I need a ring for the lower end of a pump's spinning assembly. It has two jobs: a place to add and remove small correction weights when we balance, and a foot for the rotor to rest on while its ball bearing is out.

Heights are from a fixed ledge with a 14 mm hole. The rotor should drop 0.5 mm before it lands there. The bonded motor magnet, 19.5 mm across, starts 9.5 mm above the ledge. The steel shaft between them is ground to 11.024 mm. At assembly the ring goes down with the rotor through the motor's 21 mm bore.

It spins at 54,000 rpm in vacuum. At rest on the ledge it carries about 250 N, the rotor's weight plus the push of its magnetic bearing. We build 3,000 pumps a year with one ring each.

The ring fills the space it is given: 9 mm high, from 0.5 mm above the ledge to the magnet's lower end. Its outside is 19.5 mm, the same as the magnet, so it passes the motor bore with 0.75 mm to spare all round and still overlaps the ledge by about 2.4 mm.

It is turned from 303 stainless, which cuts cleanly and gives correction screws a sound thread. The 11 mm bore is a press fit with 0.024 mm of interference. If the ring stayed elastic, that would grip with about 150 MPa, but the hoop stress at the bore would be some 290 MPa, and annealed 303 yields at about 240. So the bore yields a little as the ring goes on, and the grip is nearer 100 MPa. Over 230 mm² that is about 2.3 kN at a friction of 0.1, still far above the 250 N it carries.

Eight radial M3 holes at mid-height take short set screws as weights. With eight places, screws of different length in two neighbouring holes can correct any direction. The edges are broken by 0.3 mm, so the ring starts squarely on the shaft and leaves no burr in the vacuum.

CAD program (OpenSCAD, mm):

```openscad
// Balance ring. Its lower face lies at z = 0, 0.5 mm above the ledge.
// MOTOR_MAGNET_Z and CATCH_Z (the ledge) are heights above the pump's underside.

$fn = 96;

EASE = 0.3;
MOTOR_MAGNET_Z = 41;
CATCH_Z = 31.5;
CATCH_GAP = 0.5;
BALANCE_HOLES = 8;
BALANCE_RING = [5.5, 9.75, MOTOR_MAGNET_Z - CATCH_Z - CATCH_GAP];
eps = 0.01;

// A frame whose z points away from the pump's axis.
module radial(angle, r, z) {
    rotate([0, 0, angle])
        translate([r, 0, z])
            rotate([0, 90, 0])
                children();
}

module bore(d, depth) {
    translate([0, 0, -depth])
        cylinder(d = d, h = depth + eps);
}

module make_eased_ring(r0, r1, h) {
    rotate_extrude()
        polygon([
            [r0 + EASE, 0],
            [r1 - EASE, 0],
            [r1, EASE],
            [r1, h - EASE],
            [r1 - EASE, h],
            [r0 + EASE, h],
            [r0, h - EASE],
            [r0, EASE]
        ]);
}

r0 = BALANCE_RING[0];
r1 = BALANCE_RING[1];
h = BALANCE_RING[2];

difference() {
    make_eased_ring(r0, r1, h);
    for (i = [0 : BALANCE_HOLES - 1])
        radial(i * 360 / BALANCE_HOLES, r1, h / 2)
            bore(3, r1 - r0 + 1);
}
```
